- Sleeve in which the direction valve of an air tool turns; it passes supply air to one of two motor passages and vents the other.
- Datum: its top, level with the cover's upper face; depths run down.
- Cover: aluminium, with a 13 mm hole 22 mm deep, open at the top. Air at 6.3 bar enters through a 5 mm hole in the middle of its floor.
- Passages in the cover, each 4 mm: two at 8 mm depth, 45° either side of forward; the vent at 16 mm depth, straight forward.
- Valve: steel, 9.93 mm, 21.5 mm long, put in from above. It turns 90° by thumb. Its one 4 mm outlet is at 8 mm depth, and a 1.5 mm O-ring sits at 3 mm depth.
- Needed: 2,000 a year.

A steel valve turning straight in the aluminium would soon score it. The bush is free-cutting C360 brass, turned, reamed and cross-drilled.

Its outside is 13.03 mm, a light press that also seals the passages from each other. The bore is 10 mm: 0.07 mm over the valve, part of which closes when the bush is pressed in. That leaves a 1.5 mm wall. It is 22 mm long and rests on the hole's floor, with the bottom fully open to the supply.

Three 4 mm ports match the cover's passages. The two upper ones are 90 degrees apart, which leaves 3.7 mm of land between them on the bore, so the valve feeds one and keeps the other shut off from supply.

The O-ring goes in from above, so the top of the bore opens to 10.8 mm over a 0.7 mm cone that squeezes it in without cutting. No port lies on the ring's seat.

The part in OpenSCAD (millimetres):

```openscad
// Reversing bush.

$fn = 96;

PRESS = 0.03;
EDGE = 0.3;
LEAD = 0.8;
LEAD_L = 0.7;
WAY_D = 4;
VALVE_D = 10;
VALVE_BUSH_D = 13;
VALVE_BUSH_L = 22;
FEED_LEVEL = -8;
VENT_LEVEL = -16;
SWING = 45;

// Revolves [diameter, z] points about Z.
module turned(outline) {
    rotate_extrude()
        polygon([for (p = outline) [p[0] / 2, p[1]]]);
}

// The cutter for a hole from a point along a horizontal direction.
module hole(d, depth, at, angle) {
    translate(at)
        rotate([0, 90, angle])
            cylinder(d = d, h = depth);
}

VALVE_PORTS = [[180 - SWING, FEED_LEVEL], [180 + SWING, FEED_LEVEL], [180, VENT_LEVEL]];  // angle and level

outer_d = VALVE_BUSH_D + PRESS;

difference() {
    turned([
        [VALVE_D, -VALVE_BUSH_L],
        [outer_d - 2 * EDGE, -VALVE_BUSH_L],
        [outer_d, -VALVE_BUSH_L + EDGE],
        [outer_d, -EDGE],
        [outer_d - 2 * EDGE, 0],
        [VALVE_D + LEAD, 0],
        [VALVE_D, -LEAD_L],
    ]);
    for (port = VALVE_PORTS)
        hole(WAY_D, VALVE_D, [0, 0, port[1]], port[0]);
}
```
